Inside a robot's wrist, a drive must turn a right angle and enter the last reducer. It arrives on a mitre gear of module 2.5 with 16 teeth and leaves at the same speed. Measured from the point where the two axes cross, the housing holds two 25 × 47 × 12 mm ball bearings, at 54 to 66 and 76 to 88 mm, with a 0.5 mm shim ahead of the first to set the mesh. A 10 mm spacer stands between their inner rings, and behind the second outer ring lie another 0.5 mm shim and, from 88.5 mm, a circlip in the housing. The reducer's own input gear follows at 114 to 138 mm; it has a 12 mm bore and a keyway for a 4 mm key, and must be held endwise. The motor can put at most 22 N·m into this shaft, at about 2,500 rpm, in grease. Yearly need: 500.

Gear and shaft are one piece, which saves a key and a fit at the small mitre gear. The blank is turned from 16MnCr5, teeth and keyseat are milled, and after case-hardening the seats are ground.

The teeth push the shaft away from the crossing point, so a Ø30 neck behind them ends in a shoulder at 53.5 mm and passes that thrust through the shim, the first bearing's inner ring and the spacer into the second bearing, which the circlip holds. One Ø25 seat carries both bearings. A Ø20 section leads on to 114 mm and is the shoulder for the input gear. The end is Ø12, where 22 N·m gives 22,000 × 16 / (π × 12³) = 65 N/mm² in torsion before the keyseat is counted. It stops at 137.5 mm, half a millimetre inside the gear, so that a disc under an M4 screw in the tapped end clamps the gear and not the shaft.

The model, in FreeCAD:

```python
"""Twist input shaft."""

import math

import FreeCAD as App
import Part
from FreeCAD import Vector

WRIST = 175
TIGHT = 0.01
SHIM = 0.5  # a pack of DIN 988 rings, picked at assembly
LEAD = 0.5  # lead-in chamfer
THREAD_PITCH = {3: 0.5, 4: 0.7, 5: 0.8, 6: 1, 8: 1.25, 10: 1.5, 12: 1.75, 16: 2}
DRILL_POINT = 140


def polar(radius, angle):
    return radius * math.cos(math.radians(angle)), radius * math.sin(math.radians(angle))


def stepped(start, *steps):
    """The outline (r, z) through steps (diameter, up to z), with a lead-in on every outside corner."""
    points = []
    for k, (d, end) in enumerate(steps):
        before, after = (min(LEAD, (d - steps[n][0]) / 4) if 0 <= n < len(steps) else LEAD for n in (k - 1, k + 1))
        points += [(d / 2 - before, start), (d / 2, start + before)] if before > 0 else [(d / 2, start)]
        points += [(d / 2, end - after), (d / 2 - after, end)] if after > 0 else [(d / 2, end)]
        start = end
    return points


WRIST_INPUT, WRIST_INPUT_Z = (12, 28, 24), -43  # the input gear that is sold with the reducer: bore, outside, length; and where it starts, from the reducer's output face
FLANGE_THICK = 18
MITRE_MODULE, MITRE_COUNT, MITRE_FACE = 2.5, 16, 6.5
MITRE_ADDENDUM, MITRE_DEDENDUM, MITRE_BACKLASH, PRESSURE_ANGLE = 0.85, 1.1, 0.05, 20  # each gear of a pair is thinned by the backlash
KEY_WIDTH, KEY_LENGTH, KEY_SUNK = 4, 20, 2.5  # DIN 6885
INPUT_SEAT, INPUT_SPACER = 54, 10
INPUT_CLIP_X = INPUT_SEAT + 24 + INPUT_SPACER + SHIM


def mitre_blank(back, *steps):
    """The outline of a mitre gear whose cones meet at z = 0, with the steps of its shank."""
    r, rise = MITRE_MODULE * MITRE_COUNT / 2, MITRE_ADDENDUM * MITRE_MODULE / math.sqrt(2)
    toe = 1 - MITRE_FACE / (r * math.sqrt(2))
    return [(toe * (r + rise), toe * (r - rise)), (r + rise, r - rise), (2 * r - back, back), (steps[0][0] / 2, back), *stepped(back, *steps)[2:]]


TWIST_INPUT_X = WRIST - FLANGE_THICK + WRIST_INPUT_Z
TWIST_INPUT_END = TWIST_INPUT_X + WRIST_INPUT[2] - 0.5
TWIST_INPUT = mitre_blank(23, (30, INPUT_SEAT - SHIM), (25 + TIGHT, INPUT_CLIP_X), (20, TWIST_INPUT_X), (WRIST_INPUT[0] + TIGHT, TWIST_INPUT_END))


def spun(outline):
    """A solid of revolution about z from a closed outline (r, z)."""
    points = [Vector(r, 0, z) for r, z in outline]
    face = Part.Face(Part.makePolygon(points + points[:1]))
    return face.revolve(Vector(0, 0, 0), Vector(0, 0, 1), 360)


def solid_of(outline):
    return spun([(0, outline[0][1]), *outline, (0, outline[-1][1])])


def keyseat(shaft, middle):
    """What the keyseat takes away, on the +X side of the shaft."""
    floor, top = shaft / 2 - KEY_SUNK, shaft / 2 + 0.5
    r = KEY_WIDTH / 2
    low, high = middle - KEY_LENGTH / 2 + r, middle + KEY_LENGTH / 2 - r
    a, b = Vector(floor, r, low), Vector(floor, r, high)
    c, d = Vector(floor, -r, high), Vector(floor, -r, low)
    slot = Part.Wire([
        Part.LineSegment(a, b).toShape(),
        Part.Arc(b, Vector(floor, 0, high + r), c).toShape(),
        Part.LineSegment(c, d).toShape(),
        Part.Arc(d, Vector(floor, 0, low - r), a).toShape(),
    ])
    return Part.Face(slot).extrude(Vector(top - floor, 0, 0))


def tap(size, top, deep):
    """What a tapped hole takes away, from z = top down."""
    core = size - THREAD_PITCH[size]
    drilled = deep + 2 * THREAD_PITCH[size]
    tip = drilled + core / 2 / math.tan(math.radians(DRILL_POINT / 2))
    return spun([(0, top), (size / 2, top), (size / 2, top - deep), (core / 2, top - deep), (core / 2, top - drilled), (0, top - tip)])


def half_gap(module, count, radius, backlash):
    """Half the angle between two involute teeth at a radius."""
    pitch, angle = module * count / 2, math.radians(PRESSURE_ANGLE)
    there = math.acos(min(1, pitch * math.cos(angle) / radius))
    return math.pi / 2 / count + backlash / 2 / pitch - (math.tan(angle) - angle) + (math.tan(there) - there)


def gap_wire(flank, z):
    """The gap between two teeth, about the x axis, from one flank."""
    one = [Vector(x, y, z) for x, y in flank]
    other = [Vector(x, -y, z) for x, y in flank]
    beyond = Vector(flank[-1][0] + flank[-1][1] / 2, 0, z)
    return Part.Wire([
        Part.Arc(one[1], one[2], one[3]).toShape(),
        Part.LineSegment(one[3], beyond).toShape(),
        Part.LineSegment(beyond, other[3]).toShape(),
        Part.Arc(other[3], other[2], other[1]).toShape(),
        Part.LineSegment(other[1], other[0]).toShape(),
        Part.LineSegment(other[0], one[0]).toShape(),
        Part.LineSegment(one[0], one[1]).toShape(),
    ])


def flank_radii(module, count, dedendum, addendum):
    pitch = module * count / 2
    root, top = pitch - dedendum * module, pitch + addendum * module + 0.2
    start = max(pitch * math.cos(math.radians(PRESSURE_ANGLE)), root + 0.2 * module)
    return [root, start, start + 0.4 * (top - start), top]


def mitre_flank():
    """One flank of a mitre gear's gap where it crosses z = 1; it grows in proportion to z."""
    count, flank = MITRE_COUNT * math.sqrt(2), []
    for radius in flank_radii(MITRE_MODULE, count, MITRE_DEDENDUM, MITRE_ADDENDUM):
        r = radius / math.sqrt(2)
        flank.append(polar(r / (MITRE_MODULE * MITRE_COUNT - r), math.degrees(half_gap(MITRE_MODULE, count, radius, MITRE_BACKLASH)) * math.sqrt(2)))
    return flank


def mitre_gaps():
    levels = [f * MITRE_MODULE * MITRE_COUNT / 2 for f in (0.6, 1.15)]
    gap = Part.makeLoft([gap_wire([(x * z, y * z) for x, y in mitre_flank()], z) for z in levels], True, True)
    return [gap.rotated(Vector(0, 0, 0), Vector(0, 0, 1), 360 * (k + 0.5) / MITRE_COUNT) for k in range(MITRE_COUNT)]


wheel = solid_of(TWIST_INPUT)
wheel = wheel.cut(mitre_gaps())
wheel = wheel.cut(keyseat(WRIST_INPUT[0], TWIST_INPUT_X + 12))
wheel = wheel.cut(tap(4, TWIST_INPUT_END, 10))

result = wheel
Part.show(result)
```
